In a circuit breaker's snap mechanism, a pair of links joins the knee of the toggle to the pin that turns the contact rotors, one link on each side of the middle pole, which makes 200,000 a year. At the knee the link turns on a 2.4 mm pin end, between the pin's shoulder and a side plate 1.75 mm away, and 28.39 mm from there on a 4 mm shaft pin; the coil of a main spring swings round the knee in the same plane and starts 3.0 mm from the pin's centre, and at the shaft pin the housing leaves a radius of 4.9 mm. Its design load is the pull of one main spring, 101 N, over 10,000 operations.

Push and pull run straight between two pins in one plane, so a flat link is enough. It is pierced and blanked from 1.5 mm DC01 and zinc plated. In the 1.75 mm gap that leaves 0.25 mm of side play, and the pin's shoulder and the side plate keep the link in place without a clip.

The spring's coil decides the shape of the knee end. The coil starts at 3.0 mm from the pin's centre. An end that reached 2.95 mm would leave 0.05 mm, which is too little: the link can shift by as much on its pin, and blanking and spring winding vary by more, so the coil could rub on the link. The knee end therefore has a radius of 2.65 mm round the hole, which keeps 0.3 mm clear with the link shifted. The steel beside the 2.5 mm hole is then 1.4 mm wide, and the stress 101 / (2.8 × 1.5) = 24 N/mm², so the narrow end is still strong enough.

Towards the shaft pin there is more room and a larger hole of 4.1 mm, so the link widens from 5.3 mm to 8.0 mm and keeps about 2 mm of steel round it. Both holes are 0.1 mm larger than their pins.

The model, in build123d:

```python
"""Lower link."""

from build123d import *

CUT = Mode.SUBTRACT
PLAY = 0.1


def turn(point, angle):
    return Vector(point).rotate(Axis.Z, angle)


ROTOR = Vector(69, 22)
CRANK = 10
CRANK_ON = -27
SHAFT_D = 4
STEEL_T = 1.5
TENON_D = 2.5
KNEE = Vector(76.3, 45.8)
LOWER_L = (ROTOR + turn((CRANK, 0), CRANK_ON) - KNEE).length
KNEE_R = 2.65  # clears the main spring's coil, which starts 3.0 from the pin's centre


def rounded(*corners, r=0, mode=Mode.ADD):
    """Sketches a polygon with corners of radius r; a third number gives a corner its own."""
    points, bends = [Vector(*tuple(c)[:2]) for c in corners], []
    for before, point, after, corner in zip(points[-1:] + points, points, points[1:] + points, corners):
        radius = corner[2] if isinstance(corner, tuple) and len(corner) == 3 else r
        a, b = (before - point).normalized(), (after - point).normalized()
        run, middle = radius * (a + b).length / (a - b).length, radius * (2 / (a - b).length - 1)
        bends.append([point + a * run, point + (a + b).normalized() * middle, point + b * run] if radius else [point])
    with BuildLine(mode=Mode.PRIVATE) as outline:
        for bend, following in zip(bends, bends[1:] + bends):
            if len(bend) > 1:
                ThreePointArc(*bend)
            Line(bend[-1], following[0])
    make_face(outline.edges(), mode=mode)


def discs(d, *places, mode=CUT):
    with Locations(*places):
        Circle(d / 2, mode=mode)


with BuildPart() as link:
    with BuildSketch(Plane.YZ):
        rounded((0, -KNEE_R, 0), (LOWER_L + 4.1, -4.2), (LOWER_L + 4.1, 4.2), (0, KNEE_R, 0), r=3.9)
        discs(2 * KNEE_R, (0, 0), mode=Mode.ADD)
        discs(TENON_D, (0, 0))
        discs(SHAFT_D + PLAY, (LOWER_L, 0))
    extrude(amount=STEEL_T / 2, both=True)

result = link.part
```
